- Seals the end cover of a robot joint against dust and splashes (IP54).
- Below it: a cast housing rim, 117 mm outside and 109 mm inside. Only at the four screws do lugs reach further in, to a 94 mm circle.
- Above it: a flat aluminium cover, 117 mm outside.
- Four M2.5 screws pass through, evenly spaced on a 106 mm circle.
- The joint's gear grease may reach it. The cover comes off for service, and the gasket should survive that.
- It must not show at the outside.
- Quantity: 600 a year.

The rim is only 4 mm wide, too narrow for a groove and an O-ring, so a flat gasket is the simple answer. NBR stands up to grease, and cutting from sheet needs no mould.

The sheet is 0.5 mm thick and is squeezed by a fifth, to 0.4 mm. The outside is 116 mm, half a millimetre inside the rim all round, so that it stays hidden when it spreads. That leaves a sealing band 3.5 mm wide on the rim.

The bore is 95 mm rather than the rim's 109. The screw circle is 106 mm, so with a 109 mm bore there would be no rubber round the screws. Now each 2.9 mm hole has about 4 mm of rubber inside it and 3.5 mm outside, and the gasket stays one piece that lifts off whole.

CAD program (build123d, mm):

```python
"""Large gasket."""

import math
from types import SimpleNamespace
from build123d import *

GASKET_T = 0.5
LARGE = SimpleNamespace(
    name="Large", size=25, d=117, length=139, axis=73, face=64, ring_t=4, cap_d=95, cap_pcd=106, cap_screw=(2.5, 8),
    pilot=56, pilot_h=4, pilot_deep=7, mouth=110, land=102, out_t=6, out_pcd=77, screws=12, clock=0, out_screw=(4, 35), out_seat=27.5,
    spline_d=85, spline=(6, 16), cup_d=63.4, race_d=89, inner=(16, 33), outer=(17, 35), gear_d=110, brim=(35, 38),
    pcd=100, screw=(4, 25), front=(38, 42), spigot=44, hub_d=50, ledge=(45, 50), ledge_d=89.5, case_d=89, floor=(72, 81),
    stator_d=85, stator_bore=63, stack=(50.5, 65.5), coil=5, rim=2.2, rotor_bore=51, lead_r=37.8, lead_d=7,
    bearing=(30, 42, 7), seal=(28, 37, 4), gear_seat=26, inner_seal=(25, 32, 4), tail=(20, 27, 4), tail_shoulder=25.4, dowel=(4, 10), dowel_at=105,
    bore=22, tube=(21, 2), brake_d=71, brake_h=14, brake_pcd=62, brake_screw=(3, 16),
    encoder_d=54, post_r=40.5, post=(3, 5.5, 20, 5), spacer=(3, 5.5, 6, 5), board_screw=(3, 5), board_d=90, board_hole=20, bundle=4,
    sockets={"J1": (33, 0), "J2": (-24, 0), "J3": (8, 33), "J4": (-12, -36), "J5": (3, -37), "J6": (-32.7, 0), "J7": (-19.5, -33)},
    amps=10, brake=2, brake_amps=0.2, rated=120, peak=150)
CLEAR = {2: 2.4, 2.5: 2.9, 3: 3.4, 4: 4.5, 5: 5.5, 6: 6.6, 8: 9}
DOWN = (Align.CENTER, Align.CENTER, Align.MAX)
CUT = Mode.SUBTRACT


def polar(r, angle, z=0):
    return (r * math.cos(math.radians(angle)), r * math.sin(math.radians(angle)), z)


def circle_of(pcd, count, z=0, start=0):
    return [Pos(*polar(pcd / 2, start + 360 * k / count, z)) for k in range(count)]


def chamfered(points):
    """The corners of an outline; a third number on a corner is its chamfer."""
    out = []
    for k, p in enumerate(points):
        if len(p) == 2:
            out.append(p)
            continue
        for q in (points[k - 1], points[(k + 1) % len(points)]):
            share = p[2] / math.dist(p[:2], q[:2])
            out.append((p[0] + (q[0] - p[0]) * share, p[1] + (q[1] - p[1]) * share))
    return out


def outline(points, plane=Plane.XZ, radius=0):
    points = chamfered(points)
    turn = sum(a[0] * b[1] - a[1] * b[0] for a, b in zip(points, points[1:] + points[:1]))
    with BuildSketch(plane) as sketch:
        Polygon(*(points if turn > 0 else points[::-1]), align=None)
        if radius:
            fillet(sketch.vertices(), radius)
    return sketch.sketch


def ring(bore, d, z0, z1):
    return outline([(bore / 2, z0), (d / 2, z0), (d / 2, z1), (bore / 2, z1)])


def holes(places, d, depth):
    """Holes that run down -z from each place."""
    with Locations(*places):
        Cylinder(d / 2, depth, align=DOWN, mode=CUT)


def cap_holes(j, z):
    return circle_of(j.cap_pcd, 4, z, 45)


j = LARGE

with BuildPart() as gasket:
    revolve(ring(j.cap_d, j.d - 1, 0, GASKET_T), Axis.Z)
    holes(cap_holes(j, GASKET_T), CLEAR[j.cap_screw[0]], GASKET_T)

result = gasket.part
```
